Between the watertight box of a crawler and its rolling front axle lies a flat sliding joint, and this part is its wearing face. It surrounds a fixed pin of 84 mm diameter and rests on a boss of 96 mm diameter on the box; against its other side turns the axle's aluminium plate, whose 88 mm bore opens to 89 mm at the mouth, and the plate's face is set 3 mm from the boss, with 0.3 mm of end play in the whole joint. The axle rolls 10° each way in sea water without grease, skid turns press the plate on one side with a moment of up to 330 N·m, metal contact is not allowed, and 10 are needed a year.

All the joint needs here is a flat ring that slides wet and insulates. I turn it from acetal tube and part it off: 3 mm thick, to fill the given gap.

The outside is 96 mm, the boss's own diameter, so the sliding band is backed all round. The bore is 84.4 mm, which clears the pin by 0.2 mm all round, so the pin centres the ring without gripping it. It needs no fixing, since boss, pin and plate enclose it.

The edges toward the plate are broken by 0.5 mm. With the plate's open bore, that leaves a sliding band from 89 to 95 mm diameter. The end play lets the plate tilt, so 330 N·m presses it with about 3.7 kN on only some 70° of that band, while the pin's flange, through the acetal flange of the plate's bush, pushes back on the plate's other face, diametrically opposite. On 175 mm² that is 21 MPa on average and about 35 MPa at the rim, roughly half of acetal's yield stress, but brief and at very low speed.

CAD program (OpenSCAD, mm):

```openscad
// Thrust ring.

$fn = 192;

LEAD = 0.5;
BOSS_D = 96;
ROLL_D = 84;
THRUST_T = 3;

bore_r = (ROLL_D + 0.4) / 2;
boss_r = BOSS_D / 2;

rotate_extrude()
    polygon([
        [bore_r, 0],
        [boss_r, 0],
        [boss_r, THRUST_T - LEAD],
        [boss_r - LEAD, THRUST_T],
        [bore_r + LEAD, THRUST_T],
        [bore_r, THRUST_T - LEAD]
    ]);
```
